100,000 a year of the finger-side half of a nail nipper, which swings on a rivet fixed in the palm-side half. Take the pivot as origin, jaws toward -x. This half's handle is toward +y, its jaw toward -y, its lap above z = 0.

What it meets:
- Rivet: 3.96 mm shank, 90° head of 5.3 mm, flush at z = 2.75.
- Palm half: lap below z = 0, reaching 8.8 mm from the pivot; shoulders at 9.2 mm, straight in front, round behind. They stop this half flat at 13° open.
- Its cutting edge: on y = 0, x = -28.5 to -15.6, at the underside, which drops on an 80 mm radius from z = -2.75 at x = -15.
- A spring-loaded roller, 2.2 mm across and 3.3 mm long, pushing with about 4 N. Shut, its centre is at (60, 19.9, -1.5), on an arm hinged near (44, -18). As the tool opens it runs forward to about x = 40.

Fingers pull with up to 300 N at x = 62. Expect damp and alcohol.

Two surfaces set this half apart from a plain lever: a bore that runs on the rivet and a face that a roller runs on. The bore is 4 mm, 0.04 mm over the shank, with a countersink that lets the rivet's head hold the laps together.

The handle's inner face is smooth and upright. It climbs from the neck and runs out nearly level around x = 60. There it pushes the roller at about 23° to the line of its arm, enough to swing the arm instead of jamming it. Beyond the roller the handle dips and rises again, and this wave places the fingers.

The body is 420 stainless, drop-forged, milled, hardened and ground. The neck is about 4.5 × 5.5 mm at its weakest and reaches some 780 MPa at 300 N, so it can't be left soft. The front end of the lap is cut back at 13°, to land flat on the shoulder. The jaw has a 45° bevel and ends 0.6 mm wide.

The model, in FreeCAD:

```python
"""Track half."""

import FreeCAD as App
import Part
from FreeCAD import Vector
from math import cos, radians, sin, sqrt, tan

HEAD_T = 5.5
HEAD_END = (11.5, 6.8)  # where the flat side of the head runs out into the neck
RUN_OUT_R = 6
LAP_R = 8.8  # a lap ends here, before and behind the pivot
LAP_CORNER_Y = 6.7
SHOULDER_R = 9.2
LAP_PLAY = 0.005  # an oil film: the rivet draws the laps together
CROTCH_Y = 0.6
CORNER_R = 1.7  # inside corners of the outline
OPENING = 13  # degrees, until the front shoulders meet the laps
FLAT_END = 20  # the flat faces have run out of the neck by here
JAW_ROOT = (-9, 6.4)
TIP_X = -28.5
TIP_W = 0.6
HEEL_X = -15  # the bevels run from here to the tip
EDGE_END = HEEL_X - 0.6  # the edges meet up to here, so that only ground metal touches
EDGE_R = 80  # edges and backs curve down toward the tip, to the shape of a nail
EDGE_SWEEP = 11  # degrees of that curve, which runs out past the tip
EDGE_CENTRE = (HEEL_X, -HEAD_T / 2 - EDGE_R)  # x and z
RELIEF = 0.8  # each jaw stands back behind its heel
BEVEL = 45
SLOPE_X = -10  # the tops of the jaws fall from here toward the tip
SLOPE = 10
EDGE_LAND = 0.3  # the hollow is milled this far above the edge, then the bevel is ground
WAVED_FACE = [(25, 6.6, 55), (44.5, 18.6, 20), (54.5, 21.1, 38), (63, 21, 14), (70.5, 19, 18), (82.5, 22.2, 8), (89, 19.4, 0)]
NECK = [(8, 0.4, 7.9, 3.8), (12, 1.8, 8.1, 3.6), (16, 3.2, 9, 3), (20, 4.8, 10.7, 2.7)]
PLAIN_ROWS = NECK + [
    (26, 7.9, 13.9, 3.2), (32, 11.6, 17.8, 3.9), (38, 13.6, 21.8, 4.8),
    (44, 14, 25.2, 5.6), (50, 17.6, 27.2, 5.8), (56, 21.4, 27.8, 5.5), (62, 23, 27.9, 5.2),
    (68, 23, 27.4, 4.7), (74, 22.3, 26.2, 4), (80, 21.2, 24.3, 3.2), (84, 20.4, 22.6, 2.6),
    (86, 20, 21.5, 1.9), (87, 19.8, 20.7, 0.9)]
WAVED_ROWS = NECK + [
    (26, 7.5, 13, 3.1), (32, 10.9, 15.8, 3.8), (38, 14.7, 19.1, 4.7),
    (44, 18.1, 22.2, 5.4), (50, 20, 23.8, 5.6), (56, 20.9, 24.3, 5.4), (62, 20.9, 24.1, 5.2),
    (68, 19.8, 23.6, 4.8), (74, 19.9, 23.8, 4), (80, 21.4, 24.2, 3.2), (84, 21.4, 23.8, 2.8),
    (86, 20.6, 23, 2.2), (87, 20.2, 22, 1.2)]
CROWN = 0.1  # the highest line lies this far across a row
DOME = [(0, 1), (0.8, 1), (1.2, 0.85)]  # control points from the crown outward, as shares of the dome's depth and height
FACE_REACH = 1.8  # the body runs this far past a row's inner y, and the inner face trims it
DRAFT = 5
MID_Z = max(row[3] for row in PLAIN_ROWS)
RIVET_HEAD_D = 5.3
BORE_D = 4
SIDE_SLOPE = (HEAD_END[1] - JAW_ROOT[1]) / (HEAD_END[0] - JAW_ROOT[0])


def head_side(x):
    """Half the width of the head at x."""
    return JAW_ROOT[1] + (x - JAW_ROOT[0]) * SIDE_SLOPE


def tangent_arc(start, tangent, end):
    """An arc that leaves start along the tangent and runs to end."""
    chord = end - start
    along = Vector(tangent).normalize()
    across = Vector(chord).normalize()
    middle = start + (along + across) * (chord.Length / 2 / (1 + along.dot(across)))
    return Part.Arc(start, middle, end).toShape()


def outline(face, outside):
    """A block with the outline of a half whose handle lies toward +y, left open as far as y = outside."""
    lap_corner = Vector(sqrt(LAP_R**2 - LAP_CORNER_Y**2), -LAP_CORNER_Y, 0)
    crotch = Vector(sqrt(LAP_R**2 - CROTCH_Y**2), CROTCH_Y, 0)
    lap_middle = (crotch + lap_corner).normalize() * LAP_R
    # The stop face lies flat on the other half's shoulder when the jaws are wide open.
    stop = radians(OPENING)
    stop_y = head_side(-LAP_R)
    stop_outer = Vector(-(SHOULDER_R - stop_y * sin(stop)) / cos(stop), stop_y, 0)
    stop_inner = Vector(-LAP_R, (SHOULDER_R - LAP_R * cos(stop)) / sin(stop), 0)
    jaw_root = Vector(JAW_ROOT[0], -JAW_ROOT[1], 0)
    relief = Vector(EDGE_END + 3 * RELIEF, -RELIEF, 0)
    tip = Vector(TIP_X, -TIP_W, 0)
    head_end = Vector(HEAD_END[0], HEAD_END[1], 0)
    run_out = (head_end - stop_outer).normalize() * RUN_OUT_R
    neck = head_end + run_out + Vector(-run_out.y, run_out.x, 0)

    inner_face = [Vector(x, y, 0) for x, y, r in face[::-1]]
    edges = Part.makePolygon(inner_face + [crotch]).Edges
    edges.append(Part.Arc(crotch, lap_middle, lap_corner).toShape())
    edges.append(Part.LineSegment(lap_corner, jaw_root).toShape())
    edges.append(tangent_arc(jaw_root, Vector(-1, SIDE_SLOPE, 0), tip))
    edges += Part.makePolygon([
        tip, Vector(TIP_X, 0, 0), Vector(EDGE_END, 0, 0), relief, Vector(-LAP_R, -RELIEF, 0),
        stop_inner, stop_outer, head_end]).Edges
    edges.append(tangent_arc(head_end, run_out, neck))
    edges += Part.makePolygon([
        neck, Vector(neck.x, outside, 0), Vector(face[-1][0], outside, 0), inner_face[0]]).Edges
    profile = Part.Face(Part.Wire(edges))
    profile.translate(Vector(0, 0, -2 * MID_Z))
    block = profile.extrude(Vector(0, 0, 4 * MID_Z))

    corners = [(crotch.x, crotch.y, CORNER_R), (-LAP_R, -RELIEF, CORNER_R)] + face[:-1]
    for x, y, r in corners:
        corner = Vector(x, y, 0)
        edge = min(block.Edges, key=lambda e: e.CenterOfMass.distanceToPoint(corner))
        block = block.makeFillet(r, [edge])
    return block


def bezier(points):
    """A Bezier edge with these control points."""
    curve = Part.BezierCurve()
    curve.setPoles(points)
    return curve.toShape()


def handle(rows):
    """The body of a handle, domed outside, before its inner face is trimmed."""
    sections = []
    for x, inner, outer, high in rows:
        crown = inner + CROWN * (outer - inner)
        dome = outer - crown
        parting = inner - FACE_REACH
        lean = parting + high * tan(radians(DRAFT))
        upper = [(crown + across * dome, up * high) for across, up in DOME]
        curves = [
            upper + [(y, -z) for y, z in upper[::-1]],
            [(crown, -high), (lean, -high), (lean, -0.9 * high), (parting, 0)],
            [(parting, 0), (lean, 0.9 * high), (lean, high), (crown, high)],
        ]
        sections.append(Part.Wire([bezier([Vector(x, y, z) for y, z in curve]) for curve in curves]))
    return Part.makeLoft(sections, True, False, False, 8)


def half(face, rows):
    """A half with its handle toward +y and its lap on top."""
    outside = max(row[2] for row in rows) + 1
    head = Part.makeBox(
        HEAD_END[0] - TIP_X, 3 * HEAD_END[1], 2 * HEAD_T,
        Vector(TIP_X - 2, -1.5 * HEAD_END[1], -HEAD_T))
    # Lap: a straight shoulder in front, a round one behind
    z = LAP_PLAY / 2
    round_shoulder = Part.Arc(
        Vector(0, -SHOULDER_R, z), Vector(SHOULDER_R, 0, z), Vector(0, SHOULDER_R, z)).toShape()
    straight_shoulder = Part.makePolygon([
        Vector(0, SHOULDER_R, z), Vector(-SHOULDER_R, SHOULDER_R, z),
        Vector(-SHOULDER_R, -SHOULDER_R, z), Vector(0, -SHOULDER_R, z)])
    lap = Part.Face(Part.Wire([round_shoulder] + straight_shoulder.Edges)).extrude(Vector(0, 0, -MID_Z))
    return handle(rows).fuse(head).common(outline(face, outside)).cut(lap)


def head_waste():
    """What is ground and milled off both heads: the faces above and below, the bevels, and a cone at their heel."""
    wide = 2 * HEAD_T / tan(radians(BEVEL))
    top, front = HEAD_T / 2, TIP_X - 2
    side = -3 * HEAD_T
    across = Vector(0, 6 * HEAD_T, 0)

    def edge_point(angle):
        return Vector(
            EDGE_CENTRE[0] - EDGE_R * sin(radians(angle)), side,
            EDGE_CENTRE[1] + EDGE_R * cos(radians(angle)))

    above = Part.Face(Part.makePolygon([
        Vector(FLAT_END, side, 2 * HEAD_T),
        Vector(FLAT_END, side, top),
        Vector(SLOPE_X, side, top),
        Vector(front, side, top - (SLOPE_X - front) * tan(radians(SLOPE))),
        Vector(front, side, 2 * HEAD_T),
        Vector(FLAT_END, side, 2 * HEAD_T),
    ])).extrude(across)

    heel = Vector(HEEL_X, side, -top)
    edge_curve = Part.Arc(heel, edge_point(EDGE_SWEEP / 2), edge_point(EDGE_SWEEP)).toShape()
    rest = Part.makePolygon([
        edge_point(EDGE_SWEEP),
        Vector(front, side, -2 * HEAD_T),
        Vector(FLAT_END, side, -2 * HEAD_T),
        Vector(FLAT_END, side, -top),
        heel,
    ])
    below = Part.Face(Part.Wire([edge_curve] + rest.Edges)).extrude(across)

    bevels = Part.Face(Part.makePolygon([
        Vector(HEEL_X, 0, -HEAD_T / 2),
        Vector(HEEL_X, wide, 1.5 * HEAD_T),
        Vector(HEEL_X, -wide, 1.5 * HEAD_T),
        Vector(HEEL_X, 0, -HEAD_T / 2),
    ])).revolve(Vector(EDGE_CENTRE[0], 0, EDGE_CENTRE[1]), Vector(0, -1, 0), EDGE_SWEEP)

    cone = Part.makeCone(0, HEAD_T, HEAD_T, Vector(HEEL_X, 0, EDGE_LAND - HEAD_T / 2))
    return above.fuse([below, bevels, cone])


rivet_top = Vector(0, 0, HEAD_T / 2)
down = Vector(0, 0, -1)
bore = Part.makeCylinder(BORE_D / 2, HEAD_T, rivet_top, down)
countersink = Part.makeCone(RIVET_HEAD_D / 2, 0, RIVET_HEAD_D / 2, rivet_top, down)

result = (
    half(WAVED_FACE, WAVED_ROWS)
    .cut(head_waste())
    .cut(bore.fuse(countersink))
    .removeSplitter()
)
Part.show(result)
```
